Two of a mini quadcopter's four rotors turn anticlockwise seen from above. This is their propeller; 400,000 are needed a year.

Heights are in mm from the top of the motor's can.

- Shaft: 0.8 diameter, standing 4 out of the can. The propeller goes on by hand, with no separate fastener.
- The motor's sleeve ends at 1.4, with a 4.6 opening round the shaft.
- Lift: 15 g at about 20,300 rpm for no more than 0.8 mN m; bursts to 24,800 rpm.
- Folded for carrying, the rotor axes stand 57.3 apart across the body and 11.9 apart along it. All propellers are then turned crosswise at the same height, over a roof at 1.4, and must not touch it or each other.

Folding sets the plan: two blades in one line, and a radius below 28.6 mm. A diameter of 51 mm leaves 6.3 mm between opposite tips. The widest chord, 7.8 mm, clears the neighbouring propeller 11.9 mm away.

Lifting 15 g with this disc takes at least 0.8 W. The motor's 0.8 mN m at 20,300 rpm is 1.7 W, which leaves room for blade losses. Pitch is 25 mm, with the blade angle held at 32° near the hub, and the sections are cambered by 6 % of the chord.

It is moulded in PA6, which fills blades that thin from 1.1 mm at the root to 0.6 mm at the tip, with 0.3 mm edges. The hub's bore is 0.77 mm and grips the shaft over about 3.1 mm, between the chamfers. That is 4 % of stretch, which nylon bears. The hub, 3.7 mm across at its foot, starts 0.6 mm above the can, inside the sleeve's opening.

The model, in CadQuery:

```python
"""Propeller A. The top of the motor's can lies at z = 25.6 (MOTOR_TOP)."""

from math import atan2, cos, pi, radians, sin, tan
import cadquery as cq

DRAFT = 0.6
MOTOR_TOP = 25.6
SHAFT_D = 0.8
SHAFT_OUT = 4
PROP_D, PROP_PITCH, BLADE_CAMBER, BLADE_EDGE, BLADE_MID = 51, 25, 0.06, 0.3, 28.9
HUB_D, HUB_BOTTOM, HUB_TOP, HUB_PRESS = 3.6, 26.2, 30.4, 0.03
BLADE_ROWS = [(1.2, 2.2, 1.1), (4.5, 3.6, 0.9), (9, 6.2, 0.8), (14, 7.8, 0.7), (19, 7.6, 0.7), (23, 5.8, 0.7), (24.8, 3.7, 0.65), (PROP_D / 2, 1.6, 0.6)]


def lean(height, angle=DRAFT):
    return height * tan(radians(angle))


def blade_line(radius, chord, along, lift=0.0):
    """A point (y, z) of a blade's cambered section; along runs from -1 at the trailing to 1 at the leading edge."""
    pitch = min(atan2(PROP_PITCH, 2 * pi * radius), radians(32))
    return (along * chord / 2 * cos(pitch), BLADE_MID + along * chord / 2 * sin(pitch) + BLADE_CAMBER * chord * (1 - along**2) + lift)


sections = []
for radius, chord, thick in BLADE_ROWS:
    back, face = ([blade_line(radius, chord, along, side * (BLADE_EDGE if along else thick) / 2) for along in (-1, 0, 1)] for side in (1, -1))
    section = (
        cq.Workplane("YZ", origin=(radius, 0, 0))
        .moveTo(*back[0])
        .threePointArc(back[1], back[2])
        .lineTo(*face[2])
        .threePointArc(face[1], face[0])
        .close()
    )
    sections.append(section.val())
blade = cq.Workplane(obj=cq.Solid.makeLoft(sections))

hub = (
    cq.Workplane("XZ")
    .polyline([(0, HUB_BOTTOM), (HUB_D / 2 + lean(HUB_TOP - HUB_BOTTOM), HUB_BOTTOM), (HUB_D / 2, HUB_TOP), (0, HUB_TOP)])
    .close()
    .revolve(360, (0, 0, 0), (0, 1, 0))
    .edges(">Z")
    .fillet(0.4)
)

# The shaft's hole, with the chamfer at its mouth
bore_r = (SHAFT_D - HUB_PRESS) / 2
mouth_r = SHAFT_D / 2 + 0.2
bore = (
    cq.Workplane("XZ")
    .polyline([
        (0, HUB_BOTTOM),
        (mouth_r, HUB_BOTTOM),
        (bore_r, HUB_BOTTOM + mouth_r - bore_r),
        (bore_r, MOTOR_TOP + SHAFT_OUT),
        (0, MOTOR_TOP + SHAFT_OUT),
    ])
    .close()
    .revolve(360, (0, 0, 0), (0, 1, 0))
)

result = hub.union(blade).union(blade.rotate((0, 0, 0), (0, 0, 1), 180)).cut(bore)
```
